Wing surface for a small flapping robot, right-hand side. Distances run outward from the wing shaft's axis and down from the spar's axis.

- It hangs from a round carbon spar, 1 mm across, and must turn on it freely, 55° each way from upright, twice in every beat at 35 Hz.
- Collars on the spar stop it at 7.8 and 69.2 mm.
- Area at least 1,000 mm²; its share of the lift is up to 0.1 N.
- The space near the shaft belongs to a cloth patch, glued to the back of the wing. The patch's edge runs from 8.1 mm out, 2.1 mm down, to 17.5 mm out, 20.9 mm down. It needs about 1 mm of overlap.
- Flat stiffening strips will be glued to the front.
- Nothing may hang lower than 28 mm.
- Its inertia loads the drive directly, so every milligram counts.
- The yearly need is 20.

Film is the lightest surface that can also form its own hinge. I use 23 µm polyester, laser-cut, with the sleeve formed hot along the top edge.

- **Sleeve:** 1.2 mm bore on the 1 mm spar, so it turns freely. It wraps 225° round, then runs back to the sheet, where a 2 mm flap is taped down. The pocket is closed and can't peel off the spar. The flap starts at 10 mm, clear of the patch.
- **Length:** 8 to 69 mm along the spar, 0.2 mm short of each collar.
- **Outline:** deepest near the root, 25.3 mm down at 18.6 mm out, and 13.6 mm at the tip. The taper keeps area away from the tip, where it costs most inertia. The area is 1,145 mm².
- **Root edge:** it slants from 7 mm out at the top to the deep corner. This follows the patch's edge, and gives about 1 mm of overlap for glue.

The part in FreeCAD (millimetres):

```python
"""Right membrane."""

from math import cos, radians, sin

import FreeCAD as App
import Part
from FreeCAD import Vector

FILM = 0.023  # 92 gauge polyester
SLEEVE_R = 0.6
SLEEVE_WRAP = 225  # then the flap runs back to the sheet, bends flat and is taped down on it
SEAM_R = 0.5
SEAM_WIDTH = 2
TAPE = 0.025
FILM_SEAM_START = 10  # clear of the root patch
FILM_ROOT = 8
FILM_TIP = 69
FILM_OUTLINE = [(FILM_ROOT, 0), (FILM_ROOT, -1.2), (7, -2.2), (18.6, -25.3), (56, -16.8), (69.3, -13.6), (FILM_TIP, 0)]


def seam(radius, thickness):
    """A sleeve's straight run from its wrap to its seam's bend, and how far from its axis the seam begins."""
    back, bend = radians(SLEEVE_WRAP - 180), SEAM_R + thickness
    tail = (radius * (1 + cos(back)) - TAPE - bend * (1 - cos(back))) / sin(back)
    return tail, (radius + bend) * sin(back) + tail * cos(back)


def sleeve(radius, thickness, span, seam_span):
    """A closed pocket along x, on the edge of a sheet that hangs toward -z at y = -radius."""
    tail, reach = seam(radius, thickness)
    origin, axis = Vector(0, 0, 0), Vector(-1, 0, 0)
    seam_origin, seam_axis = Vector(0, TAPE + thickness + SEAM_R - radius, -reach), Vector(1, 0, 0)
    strip = Part.makePlane(span[1] - span[0], thickness, Vector(span[0], -radius - thickness, 0))
    wrap_end = strip.rotated(origin, axis, SLEEVE_WRAP)
    back = App.Rotation(axis, SLEEVE_WRAP).multVec(Vector(0, 0, 1))
    wrap = strip.revolve(origin, axis, SLEEVE_WRAP)
    run = wrap_end.extrude(back * tail)
    bend = wrap_end.translated(back * tail).revolve(seam_origin, seam_axis, SLEEVE_WRAP - 180)
    flap = Part.makeBox(
        seam_span[1] - seam_span[0],
        thickness,
        SEAM_WIDTH,
        Vector(seam_span[0], TAPE - radius, -reach - SEAM_WIDTH),
    )
    return wrap.multiFuse([run, bend, flap]).removeSplitter()


FILM_SEAM_SPAN = (FILM_SEAM_START, FILM_TIP)

pocket = sleeve(SLEEVE_R, FILM, (FILM_ROOT, FILM_TIP), FILM_SEAM_SPAN)
outline = [Vector(x, -SLEEVE_R, z) for x, z in FILM_OUTLINE]
film = Part.Face(Part.makePolygon(outline + outline[:1])).extrude(Vector(0, -FILM, 0))

result = film.fuse(pocket).removeSplitter()
Part.show(result)
```
